- Job: hold a servo motor's stator, carry off its heat and keep water out.
- Datum: front face, on the axis; distances run rearward.
- Stator: steel ring 52.1 mm across, from 3.75 to 56.25. It enters from the front, must still be gripped at 130 °C, and has 50 mm plastic caps on its rear end.
- Front neighbour: spigot 53.97 mm, 3.5 long, with its own O-ring.
- Rear neighbour: meets a face at 51.5 and offers a 54 mm bore, 8.8 deep; O-ring 52 x 1.
- Four M3 screws run through at (25.5, 15.2) and its quarter turns, with 1.3 kN each.
- A 2 x 4 mm pin at 8, on the +Y side, clocks the stator. It is pressed in with sealing compound, and the nameplate covers it.
- M5 mounting screws with 8.5 mm heads need free corners, on a 47.14 mm square.
- Width at most 65 mm. Torque 4 Nm.
- Yearly need: 5,000.

Screw holes, flats and corner flutes all run straight through, so the piece is a length of 6063-T6 extrusion, and only its round fits are turned. Aluminium also leads the heat away well.

The 52 mm bore is 0.1 mm under the stator. Heated to 180 °C it opens by 0.19 mm and the ring slides in; at 130 °C about 0.04 mm of grip remains. The stator stops on a shoulder whose 50.4 mm bore lets the plastic caps through.

The rear spigot is 8.5 mm long so that its O-ring groove lies past the stator. There the smaller bore leaves 1.05 mm under the groove; over the stator only 0.25 mm would be left. Mouth and spigot get a last cut with the stator in place, because the shrink fit strains them.

The body is 57.4 mm across. Its flutes are 10 mm deep, which clears the M5 heads and leaves 2.3 mm of wall at the bore. A 2 mm reamed hole takes the pin.

The part in build123d (millimetres):

```python
"""Stator housing. Mouth and spigot have their sizes with the stator in place, where a last cut on a mandrel in its bore trues them.

The front face lies on z = 0, and the rear is toward -Z. Names that end in _AT are distances behind the motor's mounting face, which lies 23 mm ahead of the front face.
"""

import math
from build123d import *

FRAME = 57.4
BELL_LENGTH = 23
HOUSING_LENGTH = 51.5
HOUSING_AT = BELL_LENGTH
FLUTE_WALL, FLUTE_ROOT, FLUTE_LIP = 18.7, 4.5, 2.2  # the walls' distance from the axis; radii
EDGE_BREAK = 0.3
CAST_FILLET = 1
TIE_X = 25.5
TIE_Y = 15.2
M3_CLEARANCE = 3.4
GLAND_DEPTH = 0.75
GLAND_WIDTH = 1.4
SPIGOT_NOSE = 1.5
SPIGOT_PLAY = 0.03
MOUTH_LEAD = 0.6
HOUSING_SPIGOT_D = 54
BELL_SPIGOT_LENGTH = 3.5
HOUSING_SPIGOT_LENGTH = 8.5
HOUSING_MOUTH_DEPTH = BELL_SPIGOT_LENGTH + 0.1
HOUSING_BORE, HOUSING_SHOULDER_D, HOUSING_EXTRUDED_D = 52, 50.4, 49.6
STACK_LENGTH = 52.5
STACK_PLAY = 0.25
KEY_PIN_D = 2
KEY_PIN_AT = 31
STACK_AT = HOUSING_AT + BELL_SPIGOT_LENGTH + STACK_PLAY
STACK_END_AT = STACK_AT + STACK_LENGTH


def tan(degrees):
    return math.tan(math.radians(degrees))


def polar(radius, degrees):
    return radius * math.cos(math.radians(degrees)), radius * math.sin(math.radians(degrees))


def four_times(points):
    """The points, and the same turned by each quarter turn."""
    return [(x * c - y * s, x * s + y * c) for c, s in ((1, 0), (0, 1), (-1, 0), (0, -1)) for x, y in points]


TIE_HOLES = four_times([(TIE_X, TIE_Y)])


def half_section(points, rounded=(), radius=CAST_FILLET):
    """A section of (radius, z) points, to revolve about Z; the points listed by index are rounded."""
    with BuildSketch(Plane.XZ) as section:
        Polygon(*points, align=None)
        for index in rounded:
            fillet(section.vertices().sort_by_distance(points[index])[0], radius)
    return section.sketch


def fluted_outline(across, depth=1):
    """The body's outline. This housing has its corner flutes at their full depth, 1; a smaller share would make them shallower."""
    half, slope = across / 2, 45 + 45 * depth  # of a flute's wall against the flat beside it
    lip = FLUTE_WALL + (across - FRAME) / 2 - FLUTE_LIP * (1 - tan(slope / 2))
    leg = (half - lip) / sum(polar(1, slope))
    root = half - polar(leg, slope)[1]
    blend = FLUTE_ROOT * depth + (leg - 1.5) * (1 - depth)
    with BuildSketch() as outline:
        Polygon(*four_times([(half, lip), (root, root), (lip, half)]), align=None)
        lips = [v for v in outline.vertices() if abs(abs(v.X) - abs(v.Y)) > 1]
        fillet(lips, FLUTE_LIP)
        fillet([v for v in outline.vertices() if abs(abs(v.X) - abs(v.Y)) < 0.01], blend / tan(slope - 45))
    return outline.sketch


def recess(d, face, depth, way):
    """Section of a turned recess in the face at z = face, cut toward way (1 or -1), with its lead-in and the stock before it."""
    r = d / 2
    return [(0, face - way), (FRAME, face - way), (FRAME, face), (r + EDGE_BREAK, face), (r, face + way * MOUTH_LEAD), (r, face + way * depth), (0, face + way * depth)]


def spigot(d, face, length, way):
    """Section of what is turned away round a spigot that stands on the face at z = face, toward way (1 or -1): its O-ring's groove, and the stock on its end."""
    r, floor, end = (d - SPIGOT_PLAY) / 2, d / 2 - GLAND_DEPTH, face + way * length
    near, far = end - way * (SPIGOT_NOSE + GLAND_WIDTH), end - way * SPIGOT_NOSE
    return [(FRAME, face), (r, face), (r, near), (floor, near), (floor, far), (r, far), (r, end - way * EDGE_BREAK), (r - EDGE_BREAK, end),
            (0, end), (0, end + way), (FRAME, end + way)]


def housing_profile():
    with BuildSketch() as profile:
        add(fluted_outline(FRAME))
        Circle(HOUSING_EXTRUDED_D / 2, mode=Mode.SUBTRACT)
        with Locations(*TIE_HOLES):
            Circle(M3_CLEARANCE / 2, mode=Mode.SUBTRACT)
    return profile.sketch


rear = -HOUSING_LENGTH - HOUSING_SPIGOT_LENGTH
bore, shoulder = HOUSING_BORE / 2, HOUSING_AT - STACK_END_AT
with BuildPart() as housing:
    extrude(Plane.XY.offset(rear) * housing_profile(), amount=-rear)
    revolve(half_section(recess(HOUSING_SPIGOT_D, 0, HOUSING_MOUTH_DEPTH, -1)), Axis.Z, mode=Mode.SUBTRACT)
    revolve(half_section(spigot(HOUSING_SPIGOT_D, -HOUSING_LENGTH, HOUSING_SPIGOT_LENGTH, -1)), Axis.Z, mode=Mode.SUBTRACT)
    # The stator goes in from the front and stops on a shoulder; the front bell's spigot shuts it in
    revolve(half_section([
        (0, -HOUSING_MOUTH_DEPTH), (bore + EDGE_BREAK, -HOUSING_MOUTH_DEPTH), (bore, -HOUSING_MOUTH_DEPTH - MOUTH_LEAD), (bore, shoulder),
        (HOUSING_SHOULDER_D / 2, shoulder), (HOUSING_SHOULDER_D / 2, rear), (0, rear)]), Axis.Z, mode=Mode.SUBTRACT)
    # Reamed for the key pin, under the nameplate
    with Locations(Pos(0, FRAME / 2, HOUSING_AT - KEY_PIN_AT) * Rot(-90, 0, 0)):
        Hole(KEY_PIN_D / 2, FRAME / 2)

result = housing.part
```
